Under each motor of a spraying drone hangs a speed controller, open from below. Close that space against spray and knocks, and carry the rubber boot of the nozzle's drop tube, about 0.1 kg in all. Dealers remove this part to reach the controller.

Heights are below the arm's axis, on the motor's centre line. The pod's wall ends at 10 mm, 90 mm outside and 84 mm inside. Two bosses with M4 threads end at 21.5 mm, each 29 mm from the centre, square to the arm. The controller is 82 mm across at 11 mm and narrows to 68 mm at 20 mm. The arm's round socket, 46 mm across, comes in from one side to 33 mm from the centre. The boot snaps into a 20 mm round hole in a panel 2.5 mm thick, whose underside is at 36 mm; its inner flange is 24 mm across and 4 mm high.

It hangs in the rotor's wash and is hosed daily. Make 2,400 a year.

This is a thin bowl with holes, needed 2,400 times a year, so it is moulded in PA6-GF30, which is stiff and stands knocks. The wall is 2.5 mm nearly everywhere, the thickness that the boot's groove wants.

The bowl starts flush with the pod at 90 mm and slopes in to 72 mm at its floor, 24 mm down. It follows the controller's taper and leaves 1.5 mm under it. The floor rests on the two bosses, and two M4 clearance holes make it removable with one key.

In the middle a hollow boss, 30 mm across, drops to 36 mm. Its end carries the 20 mm hole, and its inside, 24.2 mm at the narrowest, takes the boot's flange.

The side is cut out round the arm's socket with 0.3 mm of clearance. The socket reaches down to 23 mm, which would leave only a 0.7 mm skin of floor beneath it, so the floor is opened there by a slot 20 mm wide.

The part in OpenSCAD (millimetres):

```openscad
// Pod cover.

$fn = 180;

CLEAR_4 = 4.5;
POD_D = 90;
POD_Z = [-10, 23];
POD_SOCKET_D = 46;
POD_SOCKET_X = [-90, -33];
COVER_Z = -24;
COVER_D = 72;
COVER_WALL = 2.5;
COVER_BOSS_D = 30;
COVER_BOSS_Z = -36;
COVER_SCREWS = [[0, 29], [0, -29]];
BOOT_D = 20;

eps = 0.01;
arc_steps = 16;

function unit(a) = a / norm(a);

// Points of the arc of radius r that rounds corner p between a and b.
function arc(a, p, b, r) =
    let (
        u = unit(p - a),
        v = unit(b - p),
        turn = atan2(u[0] * v[1] - u[1] * v[0], u * v),
        side = sign(turn),
        centre = p - u * r * tan(abs(turn) / 2) + side * r * [-u[1], u[0]],
        start = atan2(u[1], u[0]) - side * 90
    )
    [for (i = [0 : arc_steps])
        let (t = start + turn * i / arc_steps)
        centre + r * [cos(t), sin(t)]];

// A body of revolution from corners [diameter, place along the axis, radius].
module turned(profile) {
    n = len(profile);
    points = [for (c = profile) [c[0] / 2, c[1]]];
    rotate_extrude()
        polygon([for (k = [0 : n - 1])
            each len(profile[k]) < 3
                ? [points[k]]
                : arc(points[(k + n - 1) % n], points[k], points[(k + 1) % n], profile[k][2])]);
}

module posts(d, places, z0, z1) {
    for (p = places)
        translate([p[0], p[1], z0])
            cylinder(d = d, h = z1 - z0);
}

COVER_OUTSIDE = [
    [POD_D, POD_Z[0]],
    [POD_D - 0.2, POD_Z[0] - 2],
    [COVER_D, COVER_Z, 4],
    [COVER_BOSS_D, COVER_Z, 1],
    [COVER_BOSS_D - 1, COVER_BOSS_Z, 3]
];

w = COVER_WALL;
socket_length = POD_SOCKET_X[1] + 0.3 - POD_SOCKET_X[0];

difference() {
    turned(concat(COVER_OUTSIDE, [
        [BOOT_D, COVER_BOSS_Z],
        [BOOT_D, COVER_BOSS_Z + w],
        [COVER_BOSS_D - 0.8 - 2 * w, COVER_BOSS_Z + w],
        [COVER_BOSS_D - 2 * w, COVER_Z + w, 2],
        [COVER_D - w, COVER_Z + w, 2],
        [POD_D - 0.2 - 2 * w, POD_Z[0] - 1.2],
        [POD_D - 2 * w, POD_Z[0]]
    ]));

    // Pod socket
    translate([POD_SOCKET_X[0], 0, 0])
        rotate([0, 90, 0])
            cylinder(d = POD_SOCKET_D + 0.6, h = socket_length);
    translate([POD_SOCKET_X[0], -10, COVER_Z - eps])
        cube([socket_length, 20, -COVER_Z + eps]);

    // Cover screws
    posts(CLEAR_4, COVER_SCREWS, COVER_Z - eps, COVER_Z + w + eps);
}
```
